In a peristaltic pump this piece presses the tube against the rollers. Users take it off by hand to rest or change the tube.

Datum: rotor axis, y up; z = 0 in the tube's middle plane.
- Eight rollers, evenly spaced, sweep a circle of 18 mm radius.
- Tube: 4 mm outside, 1.6 mm bore. Squeeze its two walls by 15 to 20%. At least two rollers must always close it.
- The tube comes up and leaves at x = ±18, beside fixed walls whose inner faces are at x = ±22 and outer faces at ±32.
- Seat: the tops of those walls, y = 2. M4 studs at x = ±27, z = 0 reach y = 38; their knurled nuts are 9.2 mm high.
- Room: z = -7.5 to 13.5.

The tube must not be pinched or chafed where it enters. Yearly need: 150.

Two 1.2 mm walls make 2.4 mm. A track of 20 mm radius leaves 2.0 mm over the rollers, a squeeze of 17%. The rollers are 45° apart, so a concentric arc of 120° always has two or three of them closing the tube.

Beyond the arc the track runs out along its tangents and opens to about ±22 mm at the seat, in line with the fixed walls. Each roller therefore takes up and releases the tube gradually. The mouth's edges are rounded 1.5 mm against chafing.

Acetal is smooth against the tube and mills cleanly from plate. The shoe is 64 mm wide and 14 mm thick, which covers the 4 mm tube with 5 mm to spare on each side. Its 26 mm height leaves 8 mm of material behind the track and still gives the nuts their full thread on the studs.

The stud holes are 4.5 mm, so the shoe slides off by hand. The seat, not the nuts' tightness, sets the squeeze at the top of the track.

A dowel pin sets the squeeze toward the arc's ends. On its studs alone the shoe could sit 0.25 mm to one side, which changes the gap there by 0.25 x sin 60° = 0.22 mm: one end would squeeze the tube by only 8%, the other by 26%. So the seat face has a hole for a 2 mm pin at x = 27, z = 4.5, reamed to 2.02 mm and 5 mm deep. The pin's play in it is 0.01 mm, and the shoe's turn about the pin, as far as the other stud allows, adds 4.5 x 0.25 / 54 = 0.02 mm. That leaves about 0.03 mm of side play, and 16 to 18% at the ends.

A second hole at x = -27, z = -4.5 lets the shoe go on either way round. Both mouths are chamfered 0.4 mm, more than the play on the studs, so the pin finds its hole.

The pin is asked of the fixed walls' designer: 2 x 10 mm, pressed 6 mm deep into the seat at x = 27, z = 4.5, so that it stands out 4 mm. Until the walls have it, the squeeze at the arc's ends can still miss the 15 to 20%.

The part in CadQuery (millimetres):

```python
"""Pump shoe. x and y start at the rotor's axis; z = 0 is the shoe's rear face, and the tube's middle plane lies at z = 7."""

import math
import cadquery as cq

CLEAR = {3: 3.4, 4: 4.5}
ROLLER_R = 14
ROLLER_D = 8
TUBE_D = 4
TUBE_R = ROLLER_R + ROLLER_D / 2
BLOCK_W = 64
BLOCK_SEAT = 2
SHOE_H, SHOE_T, SHOE_SCREW = 26, 14, 27
PIN_HOLE, PIN_ASIDE, PIN_LEAD = (2.02, 5), 4.5, 0.4  # reamed for a 2 mm dowel pin in the seat; its distance from the stud, and its mouth's chamfer
TRACK_R, TRACK_ARC, TRACK_EDGE = TUBE_R + TUBE_D / 2, 120, 1.5  # beyond its arc the track opens along the tangents, out to the block's walls

TRACK_APEX = TRACK_R / math.cos(math.radians(TRACK_ARC / 2))
TRACK_MOUTH = (TRACK_APEX - BLOCK_SEAT) / math.tan(math.radians(TRACK_ARC / 2))
TRACK_END_X = TRACK_R * math.sin(math.radians(TRACK_ARC / 2))
TRACK_END_Y = TRACK_R * math.cos(math.radians(TRACK_ARC / 2))
SHOE_TOP = BLOCK_SEAT + SHOE_H

shoe = (
    cq.Workplane("XY")
    .moveTo(-BLOCK_W / 2, BLOCK_SEAT)
    .lineTo(-TRACK_MOUTH, BLOCK_SEAT)
    .lineTo(-TRACK_END_X, TRACK_END_Y)
    .threePointArc((0, TRACK_R), (TRACK_END_X, TRACK_END_Y))
    .lineTo(TRACK_MOUTH, BLOCK_SEAT)
    .lineTo(BLOCK_W / 2, BLOCK_SEAT)
    .lineTo(BLOCK_W / 2, SHOE_TOP)
    .lineTo(-BLOCK_W / 2, SHOE_TOP)
    .close()
    .extrude(SHOE_T)
)
shoe = shoe.edges("|Z").edges(">Y").fillet(1.5)
shoe = (
    shoe.edges("|Z")
    .edges(cq.selectors.BoxSelector(
        (-TRACK_MOUTH - 1, BLOCK_SEAT - 1, -1),
        (TRACK_MOUTH + 1, BLOCK_SEAT + 1, SHOE_T + 1),
    ))
    .fillet(TRACK_EDGE)
)

seat = cq.Workplane("XZ", origin=(0, BLOCK_SEAT, 0))
shoe = (
    shoe.copyWorkplane(seat)
    .pushPoints([(side * SHOE_SCREW, SHOE_T / 2) for side in (-1, 1)])
    .hole(CLEAR[4])
)
# one of the two takes the pin, whichever way round the shoe goes on
shoe = (
    shoe.copyWorkplane(seat)
    .pushPoints([(side * SHOE_SCREW, SHOE_T / 2 + side * PIN_ASIDE) for side in (-1, 1)])
    .cskHole(PIN_HOLE[0], PIN_HOLE[0] + 2 * PIN_LEAD, 90, PIN_HOLE[1])
)

result = shoe
```
